- Closes the service opening in the side of a robot's elbow casting, over a belt drive and 200 V wiring. The casting is earthed, and the cover takes its earth from it on bare lands at the screws.
- Datum: elbow axis; x along the forearm, z up, in the plane of the machined rim.
- Opening corners (x, z): (84,28), (242,28), (266,53), (266,179), (146,179), (146,138), (47,138), (0,93), (52,56). The rim round it is about 10 mm wide and can be drilled to suit.
- A motor stands out of a Ø124 well on the axis.
- Two cable glands at (121,166) and (94,166) must stay undisturbed when the cover comes off.
- Gasket: 1.5 mm foam, to be held at 1.0 mm; it pushes back with about 0.05 MPa.
- Exposed to spatter; 400 a year.

A flat plate does this job, so it is laser cut from 5052 sheet and powder coated, with no bends.

The outline follows the opening with about 10 mm of overlap. It is notched at the upper rear, so the glands and their cables stay on the casting. Beside the motor the edge keeps at least 2 mm outside the Ø124 well.

Eleven 4.5 mm holes take M4 screws, which tighten on spacers in the foam. The steel spacers also earth the cover, so its inner face is masked to Ø8 round each hole before it is powder coated. The longest gap between them is 108 mm, up the front edge. Foam on a 10 mm rim pushes with 0.5 N/mm. A 3 mm strip 20 mm wide, held at both ends, bows 0.5 × 108⁴ / (384 × 70,000 × 45) = 0.06 mm, which is little beside the 0.5 mm squeeze. At 2 mm thick it would bow 0.19 mm.

The model, in CadQuery:

```python
"""Elbow cover. The origin is on the elbow axis, 54 mm inside the casting: the rim lies at y = 54, and +y points out of the opening."""

import math
import cadquery as cq

CLEARANCE = {3: 3.4, 4: 4.5, 5: 5.5, 6: 6.6, 8: 9, 10: 11, 12: 13.5}
LID_GAP = 1


def polar(r, angle, about=(0, 0)):
    return (about[0] + r * math.cos(math.radians(angle)), about[1] + r * math.sin(math.radians(angle)))


def grid(us, vs):
    return [(u, v) for u in us for v in vs]


ELBOW_FAR = 54
LEDGE_X = 146
LEDGE_Z = 138
ELBOW_LID = [(70, 18.5, 3), (246, 18.5, 4), (277, 52, 4), (277, 189, 4), (LEDGE_X - 10, 189, 4), (LEDGE_X - 10, LEDGE_Z + 10, 6), (43, LEDGE_Z + 10, 4), (-22, 85, 4), (47, 48, 60)]
ELBOW_LID_T = 3
ELBOW_LID_Y = ELBOW_FAR + LID_GAP + ELBOW_LID_T
ELBOW_LID_SCREWS = [*grid((84, 161, 238), (23.5,)), (272, 76), *grid((272, 206, LEDGE_X - 5), (184,)), (LEDGE_X - 7, LEDGE_Z + 7), (48, LEDGE_Z + 5), (-9, 89), polar(71, 46)]

cover = (
    cq.Workplane("XZ", origin=(0, ELBOW_LID_Y - ELBOW_LID_T, 0))
    .polyline([(x, z) for x, z, r in ELBOW_LID])
    .close()
    .extrude(-ELBOW_LID_T)
)
for x, z, r in ELBOW_LID:
    corner = (x, ELBOW_LID_Y - ELBOW_LID_T / 2, z)
    cover = cover.edges("|Y").edges(cq.selectors.NearestToPointSelector(corner)).fillet(r)

cover = cover.pushPoints(ELBOW_LID_SCREWS).hole(CLEARANCE[4])

result = cover
```
